The laser's fibre plug locks into this socket at the foot of a handheld welding head, many times over its life and among dust. All places are measured outward from the end face of the collar that carries it, which has a 27 mm pilot bore, 2.3 mm deep, with M26 × 1 behind: the plug has a 15.5 mm ferrule whose nose narrows to 12 mm over the 9 mm inside this face, two opposite 2.5 mm pins, 20 mm over their tips, at 18.75 mm, and interlock rings that two sprung contacts of 2.5 mm must touch at 2.9 and 6.9 mm, joined under a 7.5 mm cap. Of the plug's sizes only the 15.5 mm is certain; its cone, pins and rings are estimates. A locking ring of 28.2 mm bore starts at 10 mm, holds the pins in with an end wall that begins at 20 mm and has 2.9 mm notches to let them through, carries two M2.5 stop screws at 12.1 mm, and must turn 45°, but only when lifted 1.6 mm against a spring of up to 48 N, which an M21 × 0.5 nut backs; 1,500 a year.

The plug must seat on its cone, and the lock must not open by accident. I turn the socket from stainless 303, since aluminium would score sooner under repeated plugging, close to the fibre's end. Cone, keyways and contact holes follow the estimated plug, so they must be checked against its maker's drawing before the socket is made.

- **Seat:** a cone from 12 to 15.55 mm, then a guide with 0.05 mm of play. Outside, a 26.97 mm pilot centres the socket in the collar.
- **Keyways:** 2.7 mm wide and deep. The seated pins stand 0.2 mm proud of the end face, with 0.4 mm free beneath them, so the cone stops the plug and the pins do not. For this the end face lies at 19.8 mm. At 20 mm the ring's end wall would land on it just as it reached the pins: a cone only 0.02 mm too wide would sink them by 0.05 mm, and the plug would be loose by as much. With the pins proud, and the socket's shoulders clear of the ring, the wall can follow them down by 0.2 mm. So even a cone 0.07 mm too wide, which sinks them by 0.18 mm, leaves the spring holding the plug on its seat.
- **Lock:** two dogs, 1.7 mm high, stand at 45° to the keyways. The ring's notches drop 1.5 mm over them, and a 1.6 mm lift clears them.
- **Turn:** two milled sectors catch the stop screws at each end of the 45°. Two shallow marks show locked and open.
- **Contacts:** both holes start in one flat pocket, 7.5 mm across, which leaves room for their link and its cap.

The model, in build123d:

```python
"""Fibre socket. x runs outward from its inner end, which lies 9 mm inside the collar's end face.

GRIP_END and the names that end in _U are places along the welding head's grip, where that face is at 129.
"""

from math import cos, radians, sin, tan
from build123d import *

GRIP_END = 101.5
RING_THREAD = (21, 0.5)
INSERT_D = 5
FLUTE_D = 4
COLLAR_L = 27.5
SOCKET_U = 120
SOCKET_L = 28.8  # to the end face, 0.2 short of the ring's end wall, which lands on the plug's pins
SOCKET_D = 32.5
FERRULE_D = 15.5
PIN_D = 2.5
BAYONET_U = 139
BAYONET_TURN = 45
BAYONET_BORE = 28.2
DOG_H = 1.7  # 1.5 of it reaches into the ring's notches
LIFT = 1.9
SHIM_T = 0.5
STOP_U = 141.1
STOP_D = 2.5
CONTACT_U = 133.9
CONTACT_PITCH = 4
LINK_D = 7.5
LINK_Y = 13
GUIDE_D = FERRULE_D + 0.05
X = Vector(1, 0, 0)
Y = Vector(0, 1, 0)
UP = (Align.CENTER, Align.CENTER, Align.MIN)
PITCH = {2: 0.4, 2.5: 0.45, 3: 0.5, 4: 0.7, INSERT_D: 0.5, 6: 1}


class Outline:
    """Corners (a, b, radius), extruded from start to end."""
    def __init__(self, plane, corners, start, end):
        self.plane, self.corners, self.start, self.end = plane, corners, start, end


class Holes:
    """Of a kind: drill, flat, bore, ream, tap, flat tap, sink."""
    def __init__(self, spots, way, d, depth, kind="drill"):
        self.spots, self.way, self.d, self.depth, self.kind = spots, way, d, depth, kind


class Thread:
    def __init__(self, male, d, pitch, start, end):
        self.male, self.d, self.pitch, self.start, self.end = male, d, pitch, start, end


class Arcs:
    """Slots round the x axis, at angles from y."""
    def __init__(self, radius, width, middles, half, start, end):
        self.radius, self.width, self.middles, self.half, self.start, self.end = radius, width, middles, half, start, end


class Turned:
    """(x, diameter), from front to back."""
    def __init__(self, outside, inside, threads=()):
        self.outside, self.inside, self.threads = outside, inside, threads


def box(a0, a1, b0, b1, radius=0):
    return [(a0, b0, radius), (a1, b0, radius), (a1, b1, radius), (a0, b1, radius)]


def sketch_of(outline):
    with BuildSketch(outline.plane.offset(outline.start), mode=Mode.PRIVATE) as sketch:
        Polygon(*[c[:2] for c in outline.corners], align=None)
        for a, b, radius in outline.corners:
            if radius:
                fillet(sketch.vertices().sort_by_distance((a, b, 0))[0], radius)
    return sketch.sketch


def pad(outline, mode=Mode.ADD):
    extrude(sketch_of(outline), outline.end - outline.start, dir=outline.plane.z_dir, mode=mode)


def cut(*outlines):
    for outline in outlines:
        pad(outline, Mode.SUBTRACT)


def spin(points, plane=Plane.XY, mode=Mode.ADD):
    """Revolves (x, diameter) points about the plane's x axis."""
    with BuildSketch(plane, mode=Mode.PRIVATE) as sketch:
        Polygon(*[(x, d / 2) for x, d in points], align=None)
    revolve(sketch.sketch, Axis(plane.origin, plane.x_dir), mode=mode)


def turn(piece):
    inside = piece.inside or [(piece.outside[0][0], 0), (piece.outside[-1][0], 0)]
    spin(piece.outside + inside[::-1])


def pilot(holes):
    """Diameter and depth of the drill that goes before a tap or reamer."""
    if "tap" in holes.kind:
        return holes.d - PITCH[holes.d], holes.depth + 1.8 * PITCH[holes.d]
    if holes.kind == "ream":
        return round(holes.d - 0.2, 1), holes.depth + 0.6
    return holes.d, holes.depth


def drill(*groups):
    for holes in groups:
        core, deep = pilot(holes)
        point = 0 if holes.kind in ("flat", "flat tap", "bore") else core / 2 * tan(radians(20))
        mouth = [(0, holes.d), (holes.depth, holes.d)]
        if holes.kind == "sink":
            mouth = [(0, holes.d + 2.3), (1.15, holes.d), (deep, holes.d)]
        steps = mouth + ([(holes.depth, core), (deep, core)] if core < holes.d else [])
        for p in holes.spots:
            plane = Plane(p, x_dir=holes.way, z_dir=Plane(p, z_dir=holes.way).x_dir)
            spin([(0, 0), *steps, (deep + point, 0)], plane, Mode.SUBTRACT)


def cut_flutes(start, places, length, d=FLUTE_D):
    """Flutes along x, which begin with a ball end."""
    with Locations(*[Plane((start, y, z), z_dir=X * length) for y, z in places]):
        Cylinder(d / 2, abs(length), align=UP, mode=Mode.SUBTRACT)
        Sphere(d / 2, mode=Mode.SUBTRACT)


def cut_arcs(arcs):
    for middle in arcs.middles:
        with BuildSketch(Plane.YZ.offset(arcs.start), mode=Mode.PRIVATE) as slot:
            with BuildLine(mode=Mode.PRIVATE):
                arc = CenterArc((0, 0), arcs.radius, middle - arcs.half, 2 * arcs.half)
            SlotArc(arc, arcs.width)
        extrude(slot.sketch, arcs.end - arcs.start, mode=Mode.SUBTRACT)


SOCKET_PILOT_D = 27
SOCKET_THREAD = (26, 1)
# The shoulders under the ring and its thrust washer lie low enough for the ring to follow the pins down to the end face
SEAT_X, BAND_X, SHIM_X = GRIP_END + COLLAR_L - SOCKET_U, BAYONET_U - SOCKET_U - 0.4, STOP_U - SOCKET_U + STOP_D / 2
NUT_X, LAND_D, JOURNAL_D, DOG_D, DOG_HALF = SHIM_X + SHIM_T + LIFT, BAYONET_BORE - 0.08, 22, 19.2, PIN_D / 2 + 0.1
SOCKET = Turned(
    [(0, 24.6), (0.7, 26), (5.5, 26), (5.5, 24.5), (7, 24.5), (7, SOCKET_PILOT_D - 0.03), (SEAT_X, SOCKET_PILOT_D - 0.03), (SEAT_X, SOCKET_D),
     (BAND_X, SOCKET_D), (BAND_X, LAND_D), (SHIM_X - 0.3, LAND_D), (SHIM_X - 0.3, JOURNAL_D), (NUT_X, JOURNAL_D), (NUT_X, 20.2), (NUT_X + 1.2, 20.2),
     (NUT_X + 1.2, RING_THREAD[0]), (SOCKET_L - 0.35, RING_THREAD[0]), (SOCKET_L, 20.3), (SOCKET_L, DOG_D), (SOCKET_L + DOG_H, DOG_D)],
    [(0, 12), (SEAT_X, GUIDE_D), (SOCKET_L + DOG_H, GUIDE_D)],
    [Thread(True, *SOCKET_THREAD, 0, 5.5), Thread(True, *RING_THREAD, SOCKET_L, NUT_X + 1.2)])
LOCKED = Plane(Rot(BAYONET_TURN, 0, 0) * Plane.YZ.location)  # its second axis runs through the dogs and the ring's notches
KEYWAYS = Outline(Plane.YZ, box(-DOG_HALF, DOG_HALF, -12.5, 12.5), SOCKET_L - PIN_D - 0.2, SOCKET_L)
BESIDE_DOGS = [Outline(LOCKED, box(s * DOG_HALF, s * DOG_D, -DOG_D, DOG_D), SOCKET_L, SOCKET_L + DOG_H) for s in (-1, 1)]
SECTORS = Arcs(13.3, 4, (90 - BAYONET_TURN / 2, 270 - BAYONET_TURN / 2), BAYONET_TURN / 2 - 2.2, SHIM_X - STOP_D - 0.3, SHIM_X)
CONTACT_US = [CONTACT_U + s * CONTACT_PITCH / 2 for s in (-1, 1)]
SOCKET_HOLES = {
    "room for the link": Holes([(CONTACT_U - SOCKET_U, SOCKET_D / 2, 0)], -Y, LINK_D, SOCKET_D / 2 - LINK_Y, "flat"),
    "interlock contacts": Holes([(u - SOCKET_U, LINK_Y, 0) for u in CONTACT_US], -Y, 2.5, 6)}
MARK_D, MARK_L, MARK_R = 2, 2, SOCKET_D / 2 + 0.85
MARKS = [(-MARK_R * cos(radians(a)), MARK_R * sin(radians(a))) for a in (0, BAYONET_TURN)]  # index marks for locked and open, cut as flutes

with BuildPart() as socket:
    turn(SOCKET)
    cut(*BESIDE_DOGS, KEYWAYS)
    cut_arcs(SECTORS)
    cut_flutes(BAND_X - MARK_L, MARKS, MARK_L + 1, MARK_D)
    drill(*SOCKET_HOLES.values())

result = socket.part
```
